We need the rear shield of the small servo motor that rolls a robot's forearm, 60 a year. Heights count outward from the rear face of the motor housing.

- Housing: octagon 86 mm across its main flats, 100 across the diagonal ones, bore 78, four M4 threads on an 89 mm circle.
- Brake, 2 N m, inside: three M4 screws on a 66 mm circle. Its disc rubs directly on your part, 3 mm inside the housing.
- Bearing 6001 (28 outside, 8 wide, inner ring 17.1): from 4 to 12, pushed outward by a spring. Its outer ring is bonded in with a slip fit.
- Encoder: 46 mm outside, seat at 22, two M3 on a 38 mm circle. The shaft's 10 mm tail passes through.
- Cap: 75.1 mm round inside with one flat 29.55 mm from the axis, the corners between them of 10 mm radius, two M4 at 17, 24 mm apart.
- Two 3 mm leads and a thinner one pass outward, outside the encoder. A 3 mm one starts at the brake; the others come through the brake's 6 mm way, 32 mm from the axis and 30 degrees round from one of its screws.

The brake's disc rubs on this part, so it is steel C45 where aluminium would wear. It is milled from plate.

A 12 mm octagon matches the housing. Inward, a 77.88 mm spigot centres it in the 78 mm bore and ends 3 mm deep as the friction face. Outward, a 10 mm spigot with a flat carries the cap, and its top is the encoder's seat at 22.

The bearing goes in from the brake side into a bore of 28.02 mm, which leaves room for the retaining compound. It stops on a shoulder at 12, which takes the spring's push. The hole beyond is 20.3 mm: clear of the turning inner ring, yet leaving nearly 4 mm of shoulder.

The four M4 heads are sunk 6 mm. Two 6 mm lead holes stand 32 mm from the axis, where they miss the encoder.

CAD program (build123d, mm):

```python
"""Roll rear shield."""

import math
from typing import NamedTuple
from build123d import *

LEAD = 0.5  # chamfer into a seat
SPIGOT_PLAY = 0.12
HOUSING_PLAY = 0.02
PITCH = {3: 0.5, 4: 0.7, 5: 0.8, 6: 1, 8: 1.25, 10: 1.5, 12: 1.75, 16: 2}
CLEAR = {3: 3.4, 4: 4.5, 5: 5.5, 6: 6.6, 8: 9, 10: 11, 12: 13.5, 16: 17.5}
COUNTERBORE = {3: 6.5, 4: 8, 5: 10, 6: 11, 8: 15, 10: 18, 12: 20, 16: 26}
BEARINGS = {"6205": (25, 52, 15, 33.6), "6003": (17, 35, 10, 22.8), "6001": (12, 28, 8, 17.1)}  # bore, outside, width, inner ring
WAVE_SHAFT = 14


class Motor(NamedTuple):
    width: float  # of the cap
    flats: float  # of the housing
    diagonal: float
    length: float
    cap: float  # its depth
    flange: float
    square: bool  # a square flange
    pilot: float
    stator: float
    stack: float
    rotor: float
    rotor_bore: float
    shaft: float
    shaft_end: float
    front: str  # bearings
    rear: str
    seal: tuple
    brake: tuple  # outside, length, screw circle, screw, bore
    tie: int
    tie_pcd: float


ROLL_MOTOR = Motor(90, 86, 100, 215, 50, 114, False, 70, 70, 60, 44, 28, WAVE_SHAFT, 62, "6003", "6001", (17, 30, 7), (76, 32, 66, 4, 14), 4, 89)
SHIELD_T = 12
BRAKE_STEP = 3
CAP_SPIGOT = 10
REAR_BEARING_Z = 12
STACK_Z = 34
ENCODER_PCD = 38
LEAD_WAY = 6


def sin(degrees):
    return math.sin(math.radians(degrees))


def cos(degrees):
    return math.cos(math.radians(degrees))


def facing(way, x=0, y=0, z=0):
    """A plane through x, y, z whose normal points that way."""
    normal = {"X": (1, 0, 0), "Y": (0, 1, 0), "Z": (0, 0, 1)}[way[1]]
    return Plane((x, y, z), (0, 1, 0) if way[1] == "X" else (1, 0, 0), Vector(normal) * (1 if way[0] == "+" else -1))


def ring(pcd, count, start=0):
    return [(pcd / 2 * cos(start + 360 * k / count), pcd / 2 * sin(start + 360 * k / count)) for k in range(count)]


def outline(points, plane=Plane.XY, rounded=0):
    """A closed sketch through points. A point with a third number has a corner of that radius."""
    with BuildSketch() as sketch:
        with BuildLine():
            Polyline(*[p[:2] for p in points], close=True)
        make_face()
        for p in points:
            if radius := p[2] if len(p) > 2 else rounded:
                fillet(sketch.vertices().sort_by_distance((*p[:2], 0))[0], radius)
    return plane * sketch.sketch


def turned(profile, plane=Plane.XY, mode=Mode.ADD):
    """Revolves a profile of (radius, height) about the plane's normal."""
    half = Plane(plane.origin, plane.x_dir, -plane.y_dir)
    return revolve(outline(profile, half), Axis(plane.origin, plane.z_dir), mode=mode)


def tube(bore, od, low, high):
    return [(bore / 2, low), (od / 2, low), (od / 2, high), (bore / 2, high)]


def seat(face, d, depth, lead=LEAD):
    """A round seat sunk in a face, with its lead-in."""
    mouth = [(d / 2, -lead), (d / 2 + lead, 0)] if lead else [(d / 2, 0)]
    turned([(0, -depth), (d / 2, -depth), *mouth, (0, 0)], face, Mode.SUBTRACT)


class Holes(NamedTuple):
    face: Plane  # its normal points out of the metal
    at: list
    d: float
    depth: float
    pitch: float = 0  # of a thread
    through: bool = False
    head: tuple = ()  # counterbore: diameter and depth
    sink: float = 0  # countersink's diameter
    reamed: bool = False

    def places(self, below=0):
        """Where each screw sits."""
        return [self.face.location * Pos(u, v, -below - (self.head[1] if self.head else 0)) for u, v in self.at]

    def pilot(self):
        """Diameter and depth of what is drilled first."""
        if not self.pitch:
            return self.d, self.depth
        return math.ceil(round((self.d - self.pitch) * 10, 3)) / 10, self.depth + (0 if self.through else 3 * self.pitch)


def tapped(face, at, m, depth, through=False):
    return Holes(face, at, m, depth, PITCH[m], through)


def passing(face, at, m, depth, sunk=0):
    return Holes(face, at, CLEAR[m], depth, through=True, head=(COUNTERBORE[m], sunk) if sunk else ())


def drill(*patterns):
    """Cuts patterns of holes in the part that is being built."""
    bits = []
    for h in patterns:
        r, (pilot, deep) = h.d / 2, h.pilot()
        profile = [(0, -deep), (pilot / 2, -deep), (pilot / 2, -h.depth), (r, -h.depth)] if deep > h.depth else [(0, -h.depth), (r, -h.depth)]
        if h.head:
            profile += [(r, -h.head[1]), (h.head[0] / 2, -h.head[1]), (h.head[0] / 2, 0)]
        else:
            profile += [(r, r - h.sink / 2), (h.sink / 2, 0)] if h.sink else [(r, 0)]
        bit = Solid.revolve(outline([*profile, (0, 0)], Plane.XZ).face(), 360, Axis.Z)
        bits += [bit.moved(h.face.location * Pos(u, v)) for u, v in h.at]
    add(bits, mode=Mode.SUBTRACT)


def octagon(flats, diagonal, plane=Plane.XY, rounded=0):
    a, b = flats / 2, diagonal / math.sqrt(2) - flats / 2
    return outline([(a, -b), (a, b), (b, a), (-b, a), (-a, b), (-a, -b), (-b, -a), (b, -a)], plane, rounded)


def housing_bores(m):
    """Diameter and depth of the stator's seat and of the brake's room."""
    return (m.stator + 0.05, STACK_Z + m.stack - SHIELD_T), (m.brake[0] + 2, BRAKE_STEP + m.brake[1] + 2)


def cap_room(m, play=0, plane=Plane.XY):
    """The spigot that carries the cap: round, with a flat that clocks it."""
    r = m.width / 2 - 7.5 + play
    with BuildSketch() as room:
        Circle(r)
        with Locations((r - 8, 0)):
            Rectangle(20, 2 * r, align=(Align.MIN, Align.CENTER), mode=Mode.SUBTRACT)
        fillet([v for v in room.vertices() if v.X > 0 and abs(v.Y) > 1], 10 + play)
    return plane * room.sketch


def lead_ways(m):
    """For the stator's lead and the brake's."""
    return ring(m.brake[2] - (2 if m == ROLL_MOTOR else 4), 2, -90)


def rear_shield_holes(m):
    top, inside = facing("+Z", z=SHIELD_T + CAP_SPIGOT), facing("-Z", z=-BRAKE_STEP)
    return {"tie": passing(facing("+Z", z=SHIELD_T), ring(m.tie_pcd, 4, 45), m.tie, SHIELD_T, SHIELD_T / 2),
            "encoder": tapped(top, ring(ENCODER_PCD, 2, 90), 3, 5),
            "leads": Holes(top, lead_ways(m), LEAD_WAY, SHIELD_T + CAP_SPIGOT + BRAKE_STEP, through=True),
            "brake": tapped(inside, ring(m.brake[2], 3), m.brake[3], 9),
            "cap": tapped(facing("+X", m.width / 2 - 15.5, 0, SHIELD_T + CAP_SPIGOT / 2), [(-12, 0), (12, 0)], 4, 7)}


m = ROLL_MOTOR

_, od, _, land = BEARINGS[m.rear]
with BuildPart() as shield:
    extrude(octagon(m.flats, m.diagonal), SHIELD_T)
    extrude(cap_room(m, 0, Plane.XY.offset(SHIELD_T)), CAP_SPIGOT)
    turned(tube(0, housing_bores(m)[1][0] - SPIGOT_PLAY, -BRAKE_STEP, 0))
    seat(facing("-Z", z=-BRAKE_STEP), od + HOUSING_PLAY, BRAKE_STEP + REAR_BEARING_Z)
    Hole(land / 2 + 1.6)
    drill(*rear_shield_holes(m).values())

result = shield.part
```
